The cheek closes a drone's body round the root of its left front arm. Coordinates: x left of the centreline, y negative toward the nose, z up from the ground.

- Its outside continues the body's given surface. Neighbouring skins are 1.5 mm thick; seams are 0.4 mm, the cover's 0.8 mm.
- The arm socket is a 40 mm round stub, level at z = 480, pointing 30° left of straight ahead. An M2.5 screw enters it from below, 303 mm from the body's centre.
- Top: a removable cover, the middle of its seam running through (62, -345), (82, -268) and (91, -208). Its side needs support and a foam seal; the foam starts at y = -280.
- Rear: trim, shoulder and belly begin at y = -188.
- Below and ahead: the nose, held by screws at (61, -308, 468) and (80, -203, 346) that run fore and aft. An air slot in its side, just below the cheek and ending at y = -249, must stay open.
- Rain and sun; 120 a year.

Five other shells meet here, and most of them need something to lie on. That means lips, tabs and a sleeve round the arm behind one curved skin, full of undercuts. At 120 a year I sinter it in PA12 as one piece and paint it against sun and dirt.

The skin is 3.1 mm, about twice its neighbours', because its back runs straight on into that of the 1.5 mm lips. Lips reach 8 mm behind the parts to the rear and under the rear part of the lower edge. Their faces lie 1.6 mm under the outside, so a 1.5 mm skin sits flush on them with 0.1 mm to spare.

A flared cuff closes round the arm socket with 0.2 mm of play, and the M2.5 screw holds it there. Two tabs, 2.5 mm thick with 3.4 mm holes, take the nose's screws from inside, so none shows. The lip above the lower tab ends at z = 348.8 to 350.9. If that tab stopped 4.5 mm above its screw, as the upper one does, its top would be at z = 350.5 and they would share only a corner 1.7 mm high. So it runs up to z = 360, which joins it to the lip over at least 9 mm.

Along the cover's edge, from y = -280 back, runs a 1.6 mm sill, 2.5 mm under the outside. That leaves 1 mm below the cover's skin for the compressed foam. The 40 mm or so of edge ahead of y = -280 has neither sill nor foam.

The part in CadQuery (millimetres):

```python
"""Left cheek."""

import math
import cadquery as cq


def sin(angle):
    return math.sin(math.radians(angle))


def cos(angle):
    return math.cos(math.radians(angle))


def tan(angle):
    return math.tan(math.radians(angle))


M2_5_CLEAR = 3
M3_CLEAR = 3.4
ARM_Z = 480
HULL_ROWS = [
    (299, 168, (34, 164), (58, 151), (82, 133), (108, 112), (140, 78), (152, 40), 153),  # flat bottom
    (305, 200, (38, 195), (65, 177), (92, 152), (124, 126), (171, 88), (186, 46), 187),
    (319, 234, (41, 227), (70, 203), (98, 168), (135, 138), (191, 96), (205, 50), 205),
    (343, 268, (43, 260), (75, 231), (106, 186), (145, 151), (202, 103), (213, 54), 213),
    (375, 294, (45, 286), (79, 255), (112, 201), (150, 161), (206, 107), (216, 54), 216),
    (410, 311, (46, 303), (82, 271), (118, 212), (155, 167), (208, 110), (220, 54), 220),
    (436, 321, (47, 313), (85, 279), (123, 220), (159, 172), (210, 113), (229, 54), 235),
    (453, 329, (48, 321), (88, 285), (129, 227), (164, 176), (212, 115), (244, 52), 263),
    (467, 335, (50, 327), (93, 291), (135, 235), (169, 180), (214, 117), (254, 52), 281),
    (ARM_Z, 339, (51, 331), (96, 295), (138, 239), (171, 182), (215, 118), (258, 52), 288),
    (492, 335, (50, 327), (94, 291), (136, 235), (166, 177), (208, 115), (251, 50), 281),
    (503, 325, (49, 317), (90, 283), (131, 226), (157, 168), (191, 108), (233, 48), 262),
    (514, 309, (47, 301), (84, 270), (117, 212), (138, 156), (162, 100), (200, 44), 224),
    (526, 285, (45, 277), (77, 249), (101, 194), (116, 142), (131, 90), (153, 39), 166),
    (540, 246, (39, 238), (67, 210), (86, 168), (97, 124), (105, 80), (113, 35), 117),
    (553, 196, (32, 188), (56, 165), (72, 132), (82, 98), (89, 63), (93, 28), 94),
    (565, 132, (23, 126), (40, 110), (52, 88), (60, 65), (64, 42), (67, 19), 68),
    (573, 66, (12, 63), (21, 55), (27, 44), (31, 33), (34, 21), (35, 10), 36),
    (575, 22, (4, 21), (7, 18), (9, 15), (10, 11), (11, 7), (12, 3), 12),
]
TAIL = 0.96  # the tail is a shorter copy of the nose
BACK = 1
BELLY = -1
SKIN, SEAM, LIP = 1.5, 0.4, 8
UNDER, LIP_BACK = SKIN + 0.1, 2 * SKIN + 0.1  # depths of a lip's two faces under the outside
NOSE_END = -188
COVER_END = 274
SPINE_EDGE = [(62, -345, 0), (82, -268, 300), (92, -208, 300), (92, 205, 120), (70, COVER_END, 0)]
SILL_W = 3.5
SILL_LAP = 5
SILL_DEPTH = 2.5
SILL_T = 1.6
SILL_START = -280
CHEEK_LOW, CHEEK_SLOPE = 349, 39  # the cheek's lower edge rises from here toward the nose
CHEEK_LIP_START = -244  # the lip under that edge keeps its full thickness, and ends behind the air slot in the nose
CHEEK_FRONT = [(78, -283, 426), (68, -321, ARM_Z)]  # the ends of its front edge, which is cut square to the skin and butts on the nose
CUFF_START, CUFF_KNEE, CUFF_END, CUFF_FLARE = 228, 296, 311, 7
CUFF_SCREW_R = 303  # screws hold the upper shell, the belly and the cheeks on the arm sockets
NOSE_SCREWS = [(61, -308, 468), (80, -203, 346)]
NOSE_TAB = 2.5
LOW_TAB_TOP = 360  # the lower tab runs up behind the lip that it hangs from
STUB_D = 40
CUFF_D, CUFF_PLAY = STUB_D + 0.1, 0.15


def polar(radius, angle, across=0):
    return radius * cos(angle) - across * sin(angle), radius * sin(angle) + across * cos(angle)


def mirrored(points):
    """A half outline and its mirror image across x = 0."""
    return [*points, *((-x, *rest) for x, *rest in points[::-1] if x)]


def outline(points):
    """A closed outline through (x, y, corner radius)."""
    corners = [(x, y) for x, y, _ in points]
    sketch = cq.Sketch().polygon([*corners, corners[0]])
    for x, y, radius in points:
        if radius:
            sketch = sketch.reset().vertices(cq.selectors.NearestToPointSelector((x, y, 0))).fillet(radius)
    return sketch.reset()


def ring(points):
    return cq.Edge.makeSpline(points, periodic=True, parameters=list(range(len(points) + 1)))


def level(row):
    z, nose, *between, side = row
    quarter = [(0, nose), *between, (side, 0)]
    half = [(x, y * (TAIL if k < 3 else 1)) for k, (x, y) in enumerate(quarter)] + [(x, -y) for x, y in quarter[-2::-1]]
    return [cq.Vector(x, y, z) for x, y in mirrored(half)]


def hull(way, depth=0.0, count=22):
    """The back or the belly, lofted from the chine through level sections that lie depth under the outside."""
    levels = [level(row) for row in HULL_ROWS[::way] if (row[0] - ARM_Z) * way >= 0]
    steps = [sum((q - p).Length for p, q in zip(a, b)) / len(a) for a, b in zip(levels, levels[1:])]
    run = [sum(steps[:k]) for k in range(len(levels))]
    ribs = [cq.Edge.makeSpline(list(rib), parameters=run) for rib in zip(*levels)]
    sections = []
    for k in range(count):
        at = run[-1] * k / (count - 1)
        points = [rib.positionAt(at, mode="parameter") for rib in ribs]
        if k < count - 1:
            along = ring(points)
            rise = [rib.tangentAt(at, mode="parameter") * way if k else cq.Vector(0, 0, 1) for rib in ribs]
            inward = [along.tangentAt(j, mode="parameter").cross(up).normalized() for j, up in enumerate(rise)]
        else:
            inward = [cq.Vector(0, 0, -way)] * len(points)
        sections.append(cq.Wire.assembleEdges([ring([p + n * depth for p, n in zip(points, inward)])]))
    return cq.Workplane(obj=cq.Solid.makeLoft(sections))


def cuff(angle, wall, end=CUFF_END):
    """The flared fairing round an arm socket; with no wall, its inside."""
    neck = CUFF_D / 2 + wall
    mouth = neck + (CUFF_KNEE - CUFF_START) * tan(CUFF_FLARE)
    axis = cq.Vector(*polar(1, angle))
    across = cq.Vector(*polar(1, angle + 90), 1)
    return (
        cq.Workplane(cq.Plane(cq.Vector(0, 0, ARM_Z), across, across.cross(axis)))
        .polyline([(0, CUFF_START), (mouth, CUFF_START), (neck, CUFF_KNEE), (neck, end), (0, end)])
        .close()
        .revolve(360, (0, 0, 0), (0, 1, 0))
    )


def shifted(edge, dx):
    return [(x + dx, y, r) for x, y, r in edge]


def upright(plan, z0=300, z1=600):
    return cq.Workplane("XY", origin=(0, 0, z0)).placeSketch(plan).extrude(z1 - z0)


def between(y0, y1):
    return cq.Workplane("XY").box(700, y1 - y0, 400, centered=False).translate((-350, y0, 250))


def outboard(edge, dx):
    """What lies to the left of an edge that is moved out by dx."""
    return upright(outline([*shifted(edge, dx), (230, edge[-1][1], 0), (230, edge[0][1], 0)]))


def cheek_wedge(grow):
    """What lies above the cheek's lower edge, behind its front edge and ahead of the belly."""
    reach, low = 170, CHEEK_LOW - grow / cos(CHEEK_SLOPE)
    side = (
        cq.Workplane("YZ")
        .polyline([
            (NOSE_END + grow, low - grow * tan(CHEEK_SLOPE)),
            (NOSE_END + grow, low + reach * tan(CHEEK_SLOPE)),
            (NOSE_END - reach, low + reach * tan(CHEEK_SLOPE)),
        ])
        .close()
        .extrude(250)
    )
    knee, top = (cq.Vector(*point) for point in CHEEK_FRONT)
    edge = top - knee
    front = cq.Plane(knee, edge, edge.cross(cq.Vector(*polar(1, 300))))
    behind = cq.Workplane(front).workplane(offset=-grow).rect(1500, 1500).extrude(800)
    return side.intersect(behind)


def sill(start, end):
    """A strip along the cover's left seam."""
    strip = outboard(SPINE_EDGE, -SILL_W).cut(outboard(SPINE_EDGE, SILL_LAP)).intersect(between(start, end))
    return hull(BACK, SILL_DEPTH).intersect(strip).cut(hull(BACK, SILL_DEPTH + SILL_T))


def nose_tabs():
    tabs = cq.Workplane("XY")
    for x, y, z in NOSE_SCREWS:
        x0, z0 = x - 4.5, z - 4.5
        tab = (
            cq.Workplane("XY")
            .box(130 - x0, NOSE_TAB, max(z + 4.5, LOW_TAB_TOP) - z0, centered=False)
            .translate((x0, y, z0))
            .cut(cq.Workplane("XZ", origin=(x, y, z)).circle(M3_CLEAR / 2).extrude(-NOSE_TAB))
        )
        tabs = tabs.union(tab)
    return tabs.intersect(hull(BELLY, UNDER + 1))


def make_left_cheek():
    """The fairing round a front arm root. Its lips lie behind the side trim, the shoulder, the belly and the nose."""
    ahead = between(-350, NOSE_END - SEAM)
    face = outboard(SPINE_EDGE, SEAM).intersect(ahead)
    lip = outboard(SPINE_EDGE, 3).intersect(between(-350, NOSE_END + LIP))
    low_lip = cheek_wedge(LIP).intersect(between(CHEEK_LIP_START, NOSE_END + LIP))
    screw = cq.Workplane("XY", origin=(*polar(CUFF_SCREW_R, 300), ARM_Z)).circle(M2_5_CLEAR / 2).extrude(-CUFF_D)
    return (
        hull(BACK).intersect(face)
        .union(hull(BELLY).intersect(ahead).intersect(cheek_wedge(0)))
        .union(hull(BACK, UNDER).intersect(lip))
        .union(hull(BELLY, UNDER).intersect(low_lip))
        .union(cuff(300, SKIN + CUFF_PLAY))
        .cut(hull(BACK, LIP_BACK))
        .cut(hull(BELLY, LIP_BACK))
        .union(nose_tabs())
        .union(sill(SILL_START, NOSE_END + LIP))
        .cut(cuff(300, CUFF_PLAY, CUFF_END + 1))
        .cut(screw)
    )


result = make_left_cheek()
```
